An oil tank lies along the left of a machine. A folded trough forms its inner wall, floor and roof; this piece closes the outer side and the rear end. Datum: slew axis and ground; x forward, y left, z up.

- The trough ends at x = -596 and y = 335, and its floor and roof are rounded at 25 mm where these edges meet. Its inner wall's outer face is at y = 194, and leans from z = 520 to y = 206 at the top. The front plate's outer face is at x = 420.
- The tank stands on a shelf at z = 343; its top is at 584.
- At the rear it fits inside a cover whose corner, near the top, has an inner radius of about 120 mm round (-510, 248).
- Drain boss: 42 mm spigot at x = -290, z = 372.
- Cleaning hatch: a ring of 144 mm bore at x = -84, z = 464.
- Pressure 0.35 bar; warm oil, vibration.
- 100 a year.

The cover's corner decides the shape. A square tank corner at (-599, 338) would lie 127 mm from the centre of its radius and hit it. I bend the plate round at 25 mm inside radius, which brings the corner to about 115 and clears the cover by 5.

Since it bends, one plate closes both the side and the rear end, and the oil has no upright seam at its most awkward corner. It is S235, 3.04 mm, laser-cut and folded. It runs from y = 194 round to x = 420, lapping the edges of trough and front plate, so all its welds are made from outside.

At 0.35 bar a panel 241 mm high bears 0.5 × 0.035 × (241 / 3.04)² = 110 MPa, which is fine for S235.

The drain's hole is 42.3 mm, for its spigot. The hatch opening is 134 mm, inside the ring's bore.

The part in build123d (millimetres):

```python
"""Tank side. Runs round the rear corner, inside that of the rear cover, and closes the tank's end."""

import math
from collections import namedtuple
from build123d import *

Lug = namedtuple("Lug", "centre radius")
Fold = namedtuple("Fold", "path thickness radius")
Flange = namedtuple("Flange", "d bore pcd screws")
T3 = 3.04
T8 = 7.94
WELD_FIT = 0.3  # a spigot in its laser-cut hole
WHEEL_Z = 152
TRACK_ROOM = 31  # between the machine's track and the shelf over it
FENDER_Z = 2 * WHEEL_Z + TRACK_ROOM
FENDER_TOP = FENDER_Z + T8
TANK_X, TANK_Y, TANK_TOP, TANK_CORNER = (-599, 420), (194, 338), 584, 25
TANK_SIDE_FOLD = Fold([(TANK_X[0] + T3 / 2, TANK_Y[0]), (TANK_X[0] + T3 / 2, TANK_Y[1] - T3 / 2), (TANK_X[1], TANK_Y[1] - T3 / 2)], T3, TANK_CORNER)
TANK_BOSS = (42, 14)
HATCH_AT = (-84, 464)
HATCH = Flange(200, 144, 172, 8)
DRAIN_AT = (-290, 372)
SIDE = Plane.XZ  # the side view: its z points at the right-hand side of the machine


def outline(nodes):
    """The face inside corners, rounded corners and lugs, joined by tangent lines."""
    circles = [(Vector(n.centre), n.radius) if isinstance(n, Lug) else (Vector(n[:2]), 0) for n in nodes]
    tangents = []
    for (a, ra), (b, rb) in zip(circles, circles[1:] + circles[:1]):
        way = (b - a).normalized().rotate(Axis.Z, -math.degrees(math.asin((rb - ra) / (b - a).length)))
        out = Vector(way.Y, -way.X)
        tangents.append((a + out * ra, b + out * rb, way))
    turns = []
    for k, node in enumerate(nodes):
        (_, arrive, before), (leave, _, after) = tangents[k - 1], tangents[k]
        if isinstance(node, Lug):
            sweep = math.degrees(math.atan2(before.cross(after).Z, before.dot(after))) % 360
            turns.append((arrive, circles[k][0] + (arrive - circles[k][0]).rotate(Axis.Z, sweep / 2), leave))
        elif len(node) == 3:
            half = math.radians(before.get_angle(after)) / 2
            run = node[2] * math.tan(half)
            turns.append((arrive - before * run, arrive + (after - before).normalized() * node[2] * (1 / math.cos(half) - 1), arrive + after * run))
        else:
            turns.append((arrive,))
    edges = []
    for turn, following in zip(turns, turns[1:] + turns[:1]):
        if len(turn) == 3:
            edges.append(Edge.make_three_point_arc(*turn))
        edges.append(Edge.make_line(turn[-1], following[0]))
    face = Face(Wire(edges))
    return face if face.normal_at().Z > 0 else -face


def folded(fold):
    """The section of a folded plate."""
    points = [Vector(p) for p in fold.path]
    ways = [(b - a).normalized() for a, b in zip(points, points[1:])]
    skins = {1: [], -1: []}
    for point, before, after in zip(points, ways[:1] + ways, ways + ways[-1:]):
        middle = (before + after).normalized()
        shift = Vector(-middle.Y, middle.X) * (fold.thickness / 2 / middle.dot(before))
        turn = before.cross(after).Z
        for hand, skin in skins.items():
            corner = point + shift * hand
            skin.append((corner.X, corner.Y) + ((fold.radius + fold.thickness * (turn * hand < 0),) if abs(turn) > 1e-9 else ()))
    return outline(skins[-1] + skins[1][::-1])


def pad(face, start, end, plane=Plane.XY, mode=Mode.ADD):
    """Extrudes a face between two heights over a plane."""
    extrude(plane.offset(start) * face, amount=end - start, dir=plane.z_dir, mode=mode)


def rounds(d, start, end, at=((0, 0),), plane=Plane.XY, mode=Mode.ADD):
    """Round bosses between two heights over a plane."""
    with BuildSketch() as circles:
        with Locations(*at):
            Circle(d / 2)
    pad(circles.sketch, start, end, plane, mode)


def holes(d, at=((0, 0),), start=-2000, end=2000, plane=Plane.XY):
    """Holes square to a plane, right through unless two heights are given."""
    rounds(d, start, end, at, plane, Mode.SUBTRACT)


with BuildPart() as side:
    pad(folded(TANK_SIDE_FOLD), FENDER_TOP, TANK_TOP)
    holes(TANK_BOSS[0] + WELD_FIT, [DRAIN_AT], plane=SIDE)
    holes(HATCH.bore - 10, [HATCH_AT], plane=SIDE)

result = side.part
```
